We need 60,000 of these a year, two for each porcelain fuse cutout. One at each end of the upright body carries the live fittings.

The end cavity is 66 mm deep and 32 mm in bore, widened to 36 mm over the first 29 mm. The part is cemented in and leaves sideways through a cement-free arched notch, 35 mm wide and 28 mm deep.

An M10 bolt, 57.5 mm from the body's axis, clamps the fittings. Their seat faces outward along the body. It lies 8.5 mm inside the end face at the top and flush with it at the bottom. At the top the bolt also clamps a strap to the opposite face; the strap's edge is 13 mm behind the bolt, toward the body. Ribs 32 mm apart on the bottom fitting, and pegs that start 14.7 mm beyond the bolt on the strap, square them on this part.

Closing the fuse puts up to 150 N along the body on the outer top fitting, 111.5 mm beyond the bolt. Recoil on the bottom one is still to be measured. The site is outdoors.

Two seat depths could mean two parts. One L-shaped rod serves both, because the cavity has depth to spare: its foot stops 3.5 mm above the floor at the top end and 12 mm at the bottom.

It is 16 mm S355 rod, headed, flattened, bent and pierced, then galvanised. At 60,000 a year this wastes little steel.

- **Foot:** a 22 mm head, 5 mm high, anchors the rod against pull and leaves 5 mm of cement around it. The bend is partly buried in the cement, which stops the rod from turning.
- **Seat:** the arm is flattened to 31.4 x 6.4 mm. That is the rod's own 201 mm², so no metal is trimmed. The flat is flush with the rod's outer side, so the outer fittings lie clear of the round part. It starts 13.5 mm behind the bolt, which leaves the strap on its inner face 0.5 mm clear of the ramp. Its width fits between the 32 mm ribs, and its end stops 14.5 mm past the bolt, just short of the pegs.
- **Strength:** 150 N x 111.5 mm = 16.7 N·m. Across the 11 mm hole, 20.4 x 6.4²/6 = 139 mm³ gives 120 MPa, a third of the yield. Recoil is to be tested.

The part in CadQuery (millimetres):

```python
"""End insert.

The origin is where the body's axis meets the arm's centreline. z points out of
the body's end, so the bottom one is turned over; the seat is at z = 8.
"""

import cadquery as cq

BOLT_X = 57.5  # the M10 bolt, from the body's axis
BOLT_HOLE = 11
ROD_D, ROD_BEND_R = 16, 24
FLAT_T, FLAT_W, FLAT_RAMP = 0.4 * ROD_D, 1.96 * ROD_D, 1.2 * ROD_D
ANCHOR_D, ANCHOR_H = 22, 5
END_LEG, END_REACH, END_FLAT = 46, 72, 28

ramp_x = END_REACH - END_FLAT - FLAT_RAMP
foot = cq.Workplane("XY", origin=(0, 0, -END_LEG))
tip = cq.Workplane(cq.Plane(origin=(END_REACH, 0, 0), xDir=(0, -1, 0), normal=(-1, 0, 0)))

path = (
    cq.Workplane("XZ")
    .moveTo(0, -END_LEG)
    .lineTo(0, -ROD_BEND_R)
    .tangentArcPoint((ROD_BEND_R, 0), relative=False)
    .lineTo(ramp_x, 0)
)
rod = foot.circle(ROD_D / 2).sweep(path)
anchor = cq.Workplane("XY", origin=(0, 0, -END_LEG)).circle(ANCHOR_D / 2).extrude(ANCHOR_H)
ramp = (
    cq.Workplane(cq.Plane(origin=(ramp_x, 0, 0), xDir=(0, -1, 0), normal=(-1, 0, 0)))
    .circle(ROD_D / 2)
    .workplane(offset=-FLAT_RAMP)
    .center(0, (ROD_D - FLAT_T) / 2)
    .rect(FLAT_W, FLAT_T)
    .loft(combine=False)
)
flat = tip.center(0, (ROD_D - FLAT_T) / 2).rect(FLAT_W, FLAT_T).extrude(END_FLAT)
bolt_hole = (
    cq.Workplane("XY", origin=(BOLT_X, 0, 0)).circle(BOLT_HOLE / 2).extrude(ROD_D, both=True)
)

result = rod.union(anchor).union(ramp).union(flat).cut(bolt_hole)
```
